This piece is both the case of the last joint drive and the body on which a robot's wrist swings.

Datum: the drive's output face, z = 0, with the case at negative z.
- Inside, in order: crossed roller bearing 36 mm outside, z −3 to −8; ring gear 36.09 mm, to −17.5; rotor bearing 15 mm outside, −18.8 to −22.8, with a wave washer before it; stator 38 mm, −25 to −34, with 3 mm end windings; pressed shield 38.68 mm, its face at −37.5. The case ends at −45.5.
- Front ring: six M2.5 on a 40.5 mm circle, the first on +x. Rear cap: four M2 on 41.8 mm, at 45° to x.
- Two 3 mm leads leave at the rear toward −x, 10 mm to each side of the middle.
- The wrist pivots crosswise, along y, at z −24.75 in two 10 × 19 × 5 bearings, whose inner faces lie 23 mm from the drive's axis. Their inner rings must be clamped. Each takes up to 900 N.

Volume: 1,000 a year.

Gears, stator and bearings must share one axis, so the bores are turned; the two trunnions are then milled on the outside. A separate pivot yoke would not fit in the 0.5 mm between a 45 mm drum and the bearings' faces. I use 7075 because the walls are thin: about 4.5 mm round the ring gear, 3.5 round the stator and 2.7 where the oval recess lies over it.

Each trunnion is 9.99 mm across and rises from a 12 mm shoulder that ends at 23 mm. It is 4.9 mm long, 0.1 less than the bearing, so a washer on the M3 thread in its end clamps the ring. At 900 N, 2.5 mm from the shoulder, bending is 2,250 N mm over 97 mm³, or 23 MPa. The M3 hole stops about 1.4 mm short of the stator bore.

The front face stands at −3.1, so the front ring nips the roller bearing by 0.1 mm. Two 4 mm notches in the rear rim let the leads out. The oval recess and the fine groove are for looks.

The part in FreeCAD (millimetres):

```python
"""Wrist housing. J7's housing, with the two trunnions on which the wrist swings."""

import math
import FreeCAD as App
import Part
from FreeCAD import Vector

PITCH = {2: 0.4, 2.5: 0.45, 3: 0.5, 4: 0.7, 5: 0.8}
LEAD_IN, PRESS_LEAD_IN = 0.3, 0.5  # chamfers: on turned fits and pilots, and on milled bearing seats and stubs


def circle_of(d, count, start=0, centre=(0, 0)):
    return [(centre[0] + d / 2 * math.cos(a), centre[1] + d / 2 * math.sin(a)) for a in (math.radians(start + k * 360 / count) for k in range(count))]


def chamfered(points):
    """Points (r, z) or (r, z, chamfer) as a plain polygon."""
    out = []
    for k, p in enumerate(points):
        sides = (points[k - 1], points[(k + 1) % len(points)]) if len(p) > 2 else ()
        out += [tuple(p[i] + (q[i] - p[i]) * p[2] / math.dist(p[:2], q[:2]) for i in (0, 1)) for q in sides] or [p]
    return out


def turned(*points):
    """A half section (radius, z, chamfer), revolved about z."""
    section = [Vector(p[0], 0, p[1]) for p in chamfered(points)]
    return Part.Face(Part.makePolygon(section + section[:1])).revolve(Vector(0, 0, 0), Vector(0, 0, 1), 360)


def on(face, level, points):
    """Places on a face, "+z" or "-z", at that level, each looking out of it."""
    turn = App.Rotation(Vector(1, 0, 0), 0 if face[0] == "+" else 180)
    return [App.Placement(Vector(x, y, level), turn) for x, y in points]


def around(radius, z, angles):
    """Places on a drum, each looking outward."""
    places = []
    for a in angles:
        turn = App.Rotation(Vector(0, 0, 1), a)
        places.append(App.Placement(turn.multVec(Vector(radius, 0, z)), turn * App.Rotation(Vector(0, 1, 0), 90)))
    return places


def tapped(places, size, depth):
    """Drills for blind tapped holes, the core running on two pitches below the thread."""
    core, foot = (size - PITCH[size]) / 2, -depth - 2 * PITCH[size]
    drill = turned((0, 0.01), (size / 2, 0.01), (size / 2, -depth), (core, -depth), (core, foot), (0, foot - core * 0.36))
    return [drill.transformed(p.toMatrix()) for p in places]


NIP = 0.1  # each ring of the output bearing stands this far proud of its seat, so that the screws clamp it
OUTPUT_BEARING_W, BULKHEAD, SHIELD_T, PAD_T, BOARD_T = 5, 4, 3.2, 0.3, 1
ROTOR_BEARING, LEDGE = (10, 15, 4), 0.8  # 6700-2RS, and the ledge in the bulkhead behind its wave washer
ROTOR_SEAT = ROTOR_BEARING[1] + 0.01
PLUG_LANE = 10
NOTCH_H, NOTCHES = 3.5, [(PLUG_LANE, 4), (-PLUG_LANE, 4)]  # the harness is laid into the housing's rear rim: y and width

# The small drive: J5, J7
od, seat_d, stand = 45, 36, 3  # outer diameter, bore for bearing and ring gear, the hub's stand above the housing
stator_d, coil_h, room = 38, 3, 3.5  # stator's outer diameter, end winding, room behind the board
mount = 40.5  # mounting circle
rear_seat, rear_circle, rear_screw = 38.6, 41.8, 2  # rear bore, circle and screw
gears, stack = 9.5, 9  # length of the gear set, stack length

gear_start = stand + OUTPUT_BEARING_W
gear_end = gear_start + gears
wall_end = gear_end + BULKHEAD
stack_start = wall_end + 0.5 + coil_h
stack_end = stack_start + stack
shield = stack_end + coil_h + 0.5
board = shield + SHIELD_T + PAD_T
length = board + BOARD_T + room

CAP_LENGTH = 3.5
WRIST_OVAL = (9, 16, 0.8)  # width, length and depth of the oval recess on top of the wrist drum
WRIST_SEAM = (-13.7, 0.7, 0.25)  # z, width and depth of the seam round the wrist drum
WRIST_HALF = (length + CAP_LENGTH + 0.5) / 2
PIVOT_BEARING, PIVOT_X, PIVOT_PAD = (10, 19, 5), 23, (11, 9)  # 6800, its inner face, and the half sizes of the pad under it
PIVOT_END = PIVOT_X + PIVOT_BEARING[2] - NIP
PAD_BLEND = 4.2  # radius between pad and drum, as an end mill leaves it


def housing():
    """The turned drum, with the seam round it."""
    r, seat, coil, stator, rear, bearing, face = od / 2, seat_d / 2, stator_d / 2 - 1, stator_d / 2 + 0.025, rear_seat / 2, ROTOR_SEAT / 2, -stand - NIP
    z, width, depth = WRIST_SEAM
    return turned((seat, face, LEAD_IN), (r, face, LEAD_IN),
                  (r, z + width), (r - depth, z + width), (r - depth, z), (r, z),
                  (r, -length, LEAD_IN), (rear, -length, 0.2), (rear, -shield), (stator, -shield), (stator, -stack_start),
                  (coil, -stack_start), (coil, -wall_end), (bearing, -wall_end, LEAD_IN), (bearing, -gear_end - LEDGE),
                  (bearing - 1, -gear_end - LEDGE), (bearing - 1, -gear_end), (seat, -gear_end))


def pivot():
    """The pad and trunnion on the +y side, rooted in the drum's wall."""
    r, (across, along) = od / 2, PIVOT_PAD
    z = -WRIST_HALF - along
    x = across + PAD_BLEND
    y = math.sqrt((r + PAD_BLEND) ** 2 - x ** 2)
    out = Vector(x, y, 0).normalize()
    middle = Vector(x, y, 0) - (out + Vector(1, 0, 0)).normalize() * PAD_BLEND

    # half of the pad's outline: on the drum, halfway round the blend, on the pad's side, at its corner
    right = [Vector(out.x * r, out.y * r, z), Vector(middle.x, middle.y, z), Vector(across, y, z), Vector(across, r + 0.2, z)]
    left = [Vector(-p.x, p.y, p.z) for p in right]
    root = Vector(0, r - 2.5, z)
    edges = [Part.Arc(right[0], right[1], right[2]).toShape()]
    edges += Part.makePolygon([right[2], right[3], left[3], left[2]]).Edges
    edges += [Part.Arc(left[2], left[1], left[0]).toShape()]
    edges += Part.makePolygon([left[0], root, right[0]]).Edges
    pad = Part.Face(Part.Wire(edges)).extrude(Vector(0, 0, 2 * along))

    shoulder, stub = PIVOT_BEARING[0] / 2 + 1, (PIVOT_BEARING[0] - 0.01) / 2
    trunnion = turned((0, r - 1), (shoulder, r - 1), (shoulder, PIVOT_X), (stub, PIVOT_X), (stub, PIVOT_END, PRESS_LEAD_IN), (0, PIVOT_END))
    place = App.Placement(Vector(0, 0, -WRIST_HALF), App.Rotation(Vector(1, 0, 0), -90))
    return pad.fuse(trunnion.transformed(place.toMatrix()))


r, (wide, long, deep) = od / 2, WRIST_OVAL
side = pivot()
part = housing().fuse(side).fuse(side.rotated(Vector(0, 0, 0), Vector(0, 0, 1), 180))

cuts = [Part.makeBox(od - 12, width, NOTCH_H + 1, Vector(-od, y - width / 2, -length - 1)) for y, width in NOTCHES]
cuts += tapped(on("+z", -stand - NIP, circle_of(mount, 6)), 2.5, 8)
cuts += tapped(on("-z", -length, circle_of(rear_circle, 4, 45)), rear_screw, 7)

oval = Part.makeBox(deep + 1, wide, long, Vector(r - deep, -wide / 2, -WRIST_HALF - long / 2))
cuts.append(oval.makeFillet(wide / 2 - 0.1, [e for e in oval.Edges if e.BoundBox.XLength > 1]))

cuts += tapped(around(PIVOT_END, -WRIST_HALF, (90, 270)), 3, 6)

result = part.cut(cuts)
Part.show(result)
```
